- Carries the guide rail on which two bar clamps slide along a milling machine's table. The rail must be straight, because it lines up both clamps.
- Datum: the middle of the table's length.
- Below: the top of a steel tube, 101.6 mm square with an 82.6 mm flat, between end plates at ±724 mm.
- Above: a rail 23 mm wide and 1,270 mm long, its foot 15 to 18 mm over the tube. It has 21 M6 screws at 60 mm pitch, from −600 to 600 mm, which reach 12 mm below it.
- The rail's ball carriages run 5.5 mm above its foot and overhang it on both sides.
- A rubber buffer with an M6 stud, 12 mm long, stands at +647 mm.
- The table turns 90° both ways, so some 840 N of bar, clamps and cutting force can act sideways.
- Yearly need: 150.

Welding pulls a long bar out of line, so the accurate faces have to come afterwards. The part starts as S235 flat bar, 44.45 × 19.05 mm, sawn to 1,408 mm and welded along the tube. The tube's flat leaves 19 mm on each side for the welds.

Then 3.05 mm is milled off most of the width. That leaves a rail face 16 mm above the tube, and a shoulder along one edge. The rail is pushed against this shoulder, which gives it its line and backs it when the table lies on that side. At 3.05 mm high, the shoulder stays 2.45 mm below the passing carriages.

The M6 holes are tapped through the 16 mm, so the screws' 12 mm are fully used. One more at 647 mm takes the buffer.

The part in build123d (millimetres):

```python
"""Table seat."""

from functools import cache
from build123d import *

def row(count, pitch, middle=0):
    return [middle + (k - (count - 1) / 2) * pitch for k in range(count)]


PLATE_19 = 19.05
RAIL = {25: (23, 22, 16.6, 6, 11, 9), 20: (20, 17.5, 14.6, 5, 9.5, 8.5)}
RAIL_PITCH = 60
SEAT_W, SEAT_H = 44.45, 16  # milled bar under a rail
TABLE_RAIL_L = 1270
TABLE_SEAT_L = 1408
RAIL_STOP_X = 647
FACING = {"+Z": (0, 0, 0), "-Z": (180, 0, 0), "+X": (0, 90, 0), "-X": (0, -90, 0), "+Y": (-90, 0, 0), "-Y": (90, 0, 0)}
CUT = Mode.SUBTRACT


def spot(axis, point, at):
    """A point in space from its place along an axis and its other two coordinates, in order."""
    u, v = point
    return {"X": (at, u, v), "Y": (u, at, v), "Z": (u, v, at)}[axis]


def block(x, y, z, mode=Mode.ADD):
    """A box from its three spans; a single number is a width about the middle."""
    spans = [span if isinstance(span, tuple) else (-span / 2, span / 2) for span in (x, y, z)]
    with Locations(tuple(sum(span) / 2 for span in spans)):
        Box(*(abs(b - a) for a, b in spans), mode=mode)


def bosses(axis, points, d, start, end, mode=Mode.ADD):
    with Locations(*[spot(axis, point, (start + end) / 2) for point in points]):
        Cylinder(d / 2, abs(end - start), rotation=FACING["+" + axis], mode=mode)


def holes(axis, points, d, start, end):
    bosses(axis, points, d, start, end, CUT)


def rail_holes(length, middle=0):
    return row(int((length - 16) // RAIL_PITCH) + 1, RAIL_PITCH, middle)


def rail_seat(length, places):
    """A bar with a milled face and shoulder for a size 25 rail."""
    with BuildPart() as seat:
        block(length, SEAT_W, (0, PLATE_19))
        block(length, (-SEAT_W / 2, RAIL[25][0] / 2), (SEAT_H, PLATE_19), CUT)
        holes("Z", [(x, 0) for x in places], 6, 0, SEAT_H)
    return seat.part


@cache
def make_table_seat():
    return rail_seat(TABLE_SEAT_L, rail_holes(TABLE_RAIL_L) + [RAIL_STOP_X])


result = make_table_seat()
```
